We need the end shield by which a 27 kg servo motor hangs on its gearbox. The datum is the gearbox's face; plus is toward the motor, and right is as seen from there.

- Gearbox: 180 mm square, 160 mm centring bore, four M10 on a 215 mm circle, oil and free room inside.
- Front bearing: 80 × 18 mm, from −15 to +3. In front of it a circlip and its shim, 50 mm across, turn with the shaft, from −17.75. Load 1.7 kN, at peak 9.2 kN.
- Lip seal: 52 × 7 mm, from −29, replaceable from the gearbox side. The shaft is 40 mm.
- Bearing retainer and brake: 100 mm across, from +5 rearward, held by six M5 screws from the front on a 90 mm circle, at 30° and every 60°, with a 4 mm dowel at 180°.
- Housing: face at +24, 131 mm bore, four M6 rods at ±67 and ±42.25 mm, one 4 mm dowel 56 mm right and 49 down.
- An M4 earth point inside.

Peak torque is 100 Nm. 3,000 a year.

The bearing's centre has to sit in front of the mounting face, so the shield becomes a dish with a dome that reaches 30.5 mm into the gearbox. A356 cast in a gravity die suits it: the dome is an oil wall, the flange carries the motor, and the volume pays for a die.

The flange is 11 mm thick. Behind it a collar 165 mm wide leaves the corners open for the M10 bolts, and pockets keep its walls even. The dish wall is about 5.5 mm, stiffened by six ribs round the bearing hub. A bore of about 119 mm behind it clears the 100 mm brake.

The seal stops against a 2 mm lip, so it can be pulled forward with the bearing left in place. The six screw seats are counterbored to 9.2 mm, which also holds a copper ring against the oil. Spigot and bearing seat are turned in one chucking, since together they centre the rotor.

The model, in build123d:

```python
"""Front shield."""

import math
from functools import cache
from build123d import *

FLANGE, FLANGE_T, FLANGE_CORNER = 180, 11, 2.5
FLANGE_PCD, FLANGE_HOLE = 215, 11  # for the gearbox's four M10
RING_D, RING_BORE, RING_H = 160, 148, 6  # centres in the gearbox
DISH_RIM_X, DRUM_FOOT_X, DRUM_END_X, DOME_X = -1.5, -9.5, -19.5, -30.5
DRUM_D, DOME_TIP_D = 90, 59
DOME_PCD, DOME_BOSS_D, DOME_BOSS_X, DOME_SEAT_X, DOME_COUNTERBORE = 90, 12, -24, -19.5, 9.2
RETAINER_ANGLES, BRAKE_ANGLES = (90, 210, 330), (30, 150, 270)
COLLAR_TOP, COLLAR_CORNER = 76, 136  # a cut corner is given as the sum of its two coordinates
COLLAR_POCKET_AT, CORNER_POCKET_AT = 75, 84
SHIELD_BORE, HUB_D, HUB_FACE_X, DISH_WALL, RIB = 119, 93, 4.6, 5.5, 4
EARTH_R, EARTH_ANGLE, EARTH_BOSS_D = 57.5, 0, 9
PIN_ANGLE = 180
PIN_OUT = 6
DRAFT, CORE_DRAFT = 2, 3
GRAVITY_STOCK = 1.2
BODY = 165
HOUSING_X = 24
TIE_GAP_AT = 42.25
REGISTER_D = 131
SPIGOT_L = 8
SPIGOT_PLAY = 0.03
TIE_R = 67
TIE_POINTS = [(i * TIE_R, j * TIE_GAP_AT) for i in (1, -1) for j in (1, -1)]
DOWEL_AT = (56, -49)
DOWEL_OUT = 4
DOWEL_SLIP = 4.2
GROOVE_W = 3
GROOVE_DEPTH = 1.5
FRONT_BEARING_X, FRONT_BEARING_D, FRONT_BEARING_W = -15, 80, 18  # 6208, locating
SEAL_X, SEAL_D, SEAL_W, SEAL_STOP_BORE, SEAL_STOP_T, CLIP_ROOM_D = -29, 52, 7, 47, 2, 68  # the seal is changed from outside
SEAL_STOP_X = SEAL_X + SEAL_W
RETAINER_X = FRONT_BEARING_X + FRONT_BEARING_W
RETAINER_NOSE = 2
CLEAR = {3: 3.4, 4: 4.5, 5: 5.5, 6: 6.6}  # ISO 273 medium


def tan(angle):
    return math.tan(math.radians(angle))


def polar(r, angle):
    return r * math.cos(math.radians(angle)), r * math.sin(math.radians(angle))


DOME_POINTS = [polar(DOME_PCD / 2, a) for a in RETAINER_ANGLES + BRAKE_ANGLES]
FLANGE_POINTS = [polar(FLANGE_PCD / 2, 45 + 90 * k) for k in range(4)]
EARTH_AT = polar(EARTH_R, EARTH_ANGLE)
PIN_AT = polar(DOME_PCD / 2, PIN_ANGLE)


def outline(points, plane=Plane.XY):
    """A closed sketch through points; a third number rounds that corner."""
    if sum(a[0] * b[1] - b[0] * a[1] for a, b in zip(points, [*points[1:], points[0]])) < 0:
        points = points[::-1]
    with BuildSketch() as sketch:
        with BuildLine():
            Polyline([p[:2] for p in points], close=True)
        make_face()
        for p in points:
            if len(p) > 2:
                fillet(sketch.vertices().sort_by_distance((p[0], p[1], 0))[0], p[2])
    return plane * sketch.sketch.face()


def half_section(points):
    """The sketch of a round piece: radius and height."""
    return outline(points, Plane.XZ)


def octagon(half, top, corner, z, inset=0.0, radius=2.0):
    half, top, corner = half - inset, top - inset, corner - inset * math.sqrt(2)
    side = [(corner - half, -half), (half, half - corner), (half, corner - half), (corner - top, top)]
    return outline([(x, y, radius) for x, y in side + [(-x, y) for x, y in side[::-1]]], Plane.XY.offset(z))


def boss(d, foot, tip, draft=DRAFT):
    """The half section of a drafted boss or core pin that is d across at its tip."""
    return half_section([(0, foot), (d / 2 + abs(tip - foot) * tan(draft), foot), (d / 2, tip), (0, tip)])


def around(points, section):
    """Copies of a turned shape at points."""
    shape = Solid.revolve(section, 360, Axis.Z)
    return [shape.moved(Location((x, y, 0))) for x, y in points]


def blind(d, depth, core=None, core_depth=0, angle=140):
    """The half section of a hole that goes down from 0 and ends in the drill's point; core is the tap drill."""
    core, core_depth = core or d, core_depth or depth
    step = [(d / 2, -depth), (core / 2, -depth)] if core != d else []
    return half_section([(0, 0), (d / 2, 0), *step, (core / 2, -core_depth), (0, -core_depth - core / 2 / tan(angle / 2))])


def holes(plane, points, section):
    """Blind holes at points of a plane whose normal looks out of the metal."""
    return [shape.moved(Location(plane)) for shape in around(points, section)]


def facing_front(z):
    """The plane at z for holes drilled from the front: X is kept and Y is turned over."""
    return Plane((0, 0, z), x_dir=(1, 0, 0), z_dir=(0, 0, -1))


def flipped(points):
    return [(x, -y) for x, y in points]


def spigot_contour(d, face, way, length=SPIGOT_L, play=SPIGOT_PLAY):
    """From the tip to the shoulder: lead-in, O-ring groove and pilot of a spigot that enters a bore d."""
    r, tip, groove = (d - play) / 2, face + way * length, face + way * (length - 2.5)
    root, other = d / 2 - GROOVE_DEPTH, groove - way * GROOVE_W
    return [(r - 0.6, tip), (r, tip - way), (r, groove), (root, groove), (root, other), (r, other), (r, face)]


TIE_HOLE = (6, 15, 5, 17.5)
EARTH_HOLE = (4, 9, 3.3, 11)
FRONT_BORES = [(FRONT_BEARING_D / 2 + 0.7, HUB_FACE_X), (FRONT_BEARING_D / 2, HUB_FACE_X - 0.7), (FRONT_BEARING_D / 2, FRONT_BEARING_X),
               (CLIP_ROOM_D / 2, FRONT_BEARING_X), (CLIP_ROOM_D / 2, SEAL_STOP_X + SEAL_STOP_T), (SEAL_STOP_BORE / 2, SEAL_STOP_X + SEAL_STOP_T),
               (SEAL_STOP_BORE / 2, SEAL_STOP_X - 1)]
SEAL_SEAT = [(SEAL_D / 2 + 1, DOME_X - 0.5), (SEAL_D / 2, DOME_X + 1), (SEAL_D / 2, SEAL_STOP_X), (SEAL_STOP_BORE / 2 - 0.5, SEAL_STOP_X)]
HUB_FACE_R = (DOME_PCD + DOME_BOSS_D) / 2 + 0.7
FRONT_SPIGOT = spigot_contour(REGISTER_D, HOUSING_X, 1)
PIN_X = RETAINER_X + RETAINER_NOSE - PIN_OUT
PIN_DEPTH = HUB_FACE_X - PIN_X + 1
RING_CONTOUR = [(RING_D / 2 - 0.7, -RING_H), (RING_D / 2, 0.7 - RING_H), (RING_D / 2, 0)]


@cache
def front_shield_casting():
    s, end, step = GRAVITY_STOCK, HOUSING_X + SPIGOT_L + GRAVITY_STOCK, SEAL_STOP_X + SEAL_STOP_T + GRAVITY_STOCK
    cored = [(SEAL_STOP_BORE / 2 - s - 0.5, DOME_X), (SEAL_STOP_BORE / 2 - s, step),
             (CLIP_ROOM_D / 2 - s - 0.3, step), (CLIP_ROOM_D / 2 - s, FRONT_BEARING_X + s), (FRONT_BEARING_D / 2 - s - 0.8, FRONT_BEARING_X + s),
             (FRONT_BEARING_D / 2 - s, HUB_FACE_X + s)]
    with BuildPart() as part:
        with BuildSketch(Plane.XY.offset(-s)):
            RectangleRounded(FLANGE, FLANGE, FLANGE_CORNER)
        extrude(amount=FLANGE_T + s, taper=1)
        loft([octagon(BODY / 2, COLLAR_TOP, COLLAR_CORNER, FLANGE_T, -0.4), octagon(BODY / 2, COLLAR_TOP, COLLAR_CORNER, HOUSING_X + s)], ruled=True)
        with BuildSketch(Plane.XY.offset(HOUSING_X + s)):  # pockets that keep the collar's walls even
            with PolarLocations(COLLAR_POCKET_AT, 3, 180, 270):
                SlotOverall(56, 7, rotation=90)
            with PolarLocations(CORNER_POCKET_AT, 4, 45):
                SlotOverall(18, 11, rotation=90)
        extrude(amount=FLANGE_T - HOUSING_X - s, taper=CORE_DRAFT, mode=Mode.SUBTRACT)
        # centring ring, dish and dome in front, spigot behind
        revolve(half_section([(0, DOME_X), (DOME_TIP_D / 2, DOME_X, 2), (DRUM_D / 2, DRUM_END_X, 3), (DRUM_D / 2 + 0.6, DRUM_FOOT_X, 2),
                              (RING_BORE / 2 - 0.3, DISH_RIM_X, 1), (RING_BORE / 2, -RING_H - s), (RING_D / 2 + s, -RING_H - s), (RING_D / 2 + s + 0.3, -s),
                              (RING_D / 2, 1), (REGISTER_D / 2 + s + 0.3, 1), (REGISTER_D / 2 + s + 0.3, HOUSING_X + s), (REGISTER_D / 2 + s, end), (0, end)]), Axis.Z)
        # the room behind the dish, round the bearing hub
        revolve(half_section([(SHIELD_BORE / 2 + 0.5, end), (SHIELD_BORE / 2 - 1, 0, 3), (HUB_D / 2 + 0.5, DRUM_FOOT_X + DISH_WALL + 0.5, 3),
                              (HUB_D / 2, HUB_FACE_X + s), (0, HUB_FACE_X + s), (0, end)]), Axis.Z, mode=Mode.SUBTRACT)
        r = DOME_BOSS_D / 2
        add(around(DOME_POINTS, half_section([(0, DOME_BOSS_X), (r, DOME_BOSS_X, 0.8), (r + 0.5, DRUM_FOOT_X, 3), (r + 2.5, DRUM_FOOT_X + 2.5), (r + 0.5, DRUM_FOOT_X + 3),
                                              (r + 0.1, HUB_FACE_X + s), (0, HUB_FACE_X + s)])))
        add(around([PIN_AT], boss(DOME_BOSS_D - 2, DRUM_FOOT_X + DISH_WALL, HUB_FACE_X + s)))
        revolve(half_section([(0, DOME_X), *cored, (0, HUB_FACE_X + s)]), Axis.Z, mode=Mode.SUBTRACT)
        with BuildSketch(Plane.XY.offset(DRUM_FOOT_X + DISH_WALL)):  # ribs
            with PolarLocations((DOME_PCD + SHIELD_BORE) / 4 + 2, 6, BRAKE_ANGLES[0]):
                Rectangle(14, RIB + 0.6)
        extrude(amount=HUB_FACE_X - 1 - DRUM_FOOT_X - DISH_WALL, taper=DRAFT)
        add(around([EARTH_AT], boss(EARTH_BOSS_D, DISH_RIM_X - 2, end)))  # earth boss
    return part.part


far, end = FLANGE, HOUSING_X + SPIGOT_L
with BuildPart() as part:
    add(front_shield_casting())
    revolve(half_section([(RING_BORE / 2 - 1, -RING_H), *RING_CONTOUR, (far, 0), (far, -10), (RING_BORE / 2 - 1, -10)]), Axis.Z, mode=Mode.SUBTRACT)
    revolve(half_section([(0, end), *FRONT_SPIGOT, (far, HOUSING_X), (far, end + 5), (0, end + 5)]), Axis.Z, mode=Mode.SUBTRACT)
    revolve(half_section([(0, HUB_FACE_X + 3), (HUB_FACE_R, HUB_FACE_X + 3), (HUB_FACE_R, HUB_FACE_X), *FRONT_BORES, (0, FRONT_BORES[-1][1])]),
            Axis.Z, mode=Mode.SUBTRACT)
    revolve(half_section([(0, SEAL_SEAT[0][1]), *SEAL_SEAT, (0, SEAL_STOP_X)]), Axis.Z, mode=Mode.SUBTRACT)
    with Locations(*FLANGE_POINTS):
        Hole(FLANGE_HOLE / 2, FLANGE_T)
    with Locations(facing_front(DOME_BOSS_X)), Locations(*flipped(DOME_POINTS)):
        CounterBoreHole(CLEAR[5] / 2, DOME_COUNTERBORE / 2, DOME_SEAT_X - DOME_BOSS_X, HUB_FACE_X - DOME_BOSS_X + 1)
    add(holes(Plane.XY.offset(HOUSING_X), TIE_POINTS, blind(*TIE_HOLE)), mode=Mode.SUBTRACT)
    add(holes(Plane.XY.offset(HOUSING_X), [DOWEL_AT], blind(DOWEL_SLIP, DOWEL_OUT + 1)), mode=Mode.SUBTRACT)
    add(holes(Plane.XY.offset(HUB_FACE_X), [PIN_AT], blind(DOWEL_SLIP, PIN_DEPTH)), mode=Mode.SUBTRACT)
    add(holes(Plane.XY.offset(end), [EARTH_AT], blind(*EARTH_HOLE)), mode=Mode.SUBTRACT)

result = part.part
```
